- Front end of a soft ice cream freezer's horizontal barrel. It also holds up the actuator that opens the outlet valve. The datum is the barrel's axis, in mm.
- Barrel: stainless steel, 102 outside, ending level with the front face. A stainless refrigerant jacket, 116 outside, ends at the rear face. Both joints must be leak-tight.
- Dispensing head: 136 square, on four M8 studs at the corners of a 104 square. Its O-ring runs between 104 and 114 diameter and needs a flat face.
- Cradle behind: M8 bolts 77 to each side, 60 above and below.
- Actuator: hangs from a post with an M8 foot screw, 253 above the axis. It pulls or pushes with 300 N along a vertical line 70 ahead of the front face.
- Ice cream, washing, refrigerant at 20 bar.
- 200 a year.

The valve must stay in line with the head, so I let one plate carry both. The flange grows a mast 50 mm wide, up to the actuator's post. A bolted bracket would add a joint and its errors.

The actuator's line lies 75 mm ahead of the plate's middle, so 300 N bends the mast with 22.5 N m. At 10 mm thickness that is 27 MPa, and the top leans about 0.4 mm. At 6 mm it would lean 1.8 mm. The 10 mm also gives the studs a useful length of M8 thread.

The body is 180 × 170 mm, which leaves 8.5 mm of metal beside the outer bolt holes. The bore is 102.3 mm, a close fit for welding the barrel. Nothing is cut in the O-ring's track.

The outline is laser-cut from stainless plate, then drilled and tapped. The barrel's weld at the front lies within 1 mm of the O-ring's track, and its bead would spread into it. So after welding the front face is skimmed flat and smooth over the head's whole 136 mm square, and then the whole is passivated.

The part in CadQuery (millimetres):

```python
"""Front flange. The barrel's axis is z, y points up, and the front face lies at z = 10."""

import cadquery as cq

CLEAR = {3: 3.4, 4: 4.5, 5: 5.5, 6: 6.6, 8: 9}  # clearance holes by thread
BEATER_Z = 1200
VALVE_TRAVEL = 30
BARREL_D = 102
FLANGE, FLANGE_BOLTS, STUD_SQUARE, MAST_W = (180, 170, 10), (154, 120), 104, 50
PISTON_Z = 1145.5
PISTON_PIN = 142.5
ACTUATOR_PINS = 135  # pin to pin, drawn in
MAST_Z = PISTON_Z + PISTON_PIN + ACTUATOR_PINS + VALVE_TRAVEL

t, mast = FLANGE[2], MAST_Z - BEATER_Z

flange = (
    cq.Workplane("XY")
    .box(*FLANGE, centered=(True, True, False))
    .edges("|Z")
    .fillet(10)
)

# mast of the valve's actuator
flange = flange.union(
    cq.Workplane("XY")
    .center(0, mast / 2)
    .slot2D(mast + MAST_W, MAST_W, 90)
    .extrude(t)
)

flange = (
    flange.faces(">Z")
    .workplane(origin=(0, 0, t))
    .hole(BARREL_D + 2 * 0.15)
    .faces(">Z")
    .workplane(origin=(0, 0, t))
    .rarray(*FLANGE_BOLTS, 2, 2)
    .hole(CLEAR[8])
    .faces(">Z")
    .workplane(origin=(0, 0, t))
    .pushPoints([(0, mast)])
    .hole(CLEAR[8])
    .faces(">Z")
    .workplane(origin=(0, 0, t))
    .rarray(STUD_SQUARE, STUD_SQUARE, 2, 2)
    .hole(8)
)

result = flange
```
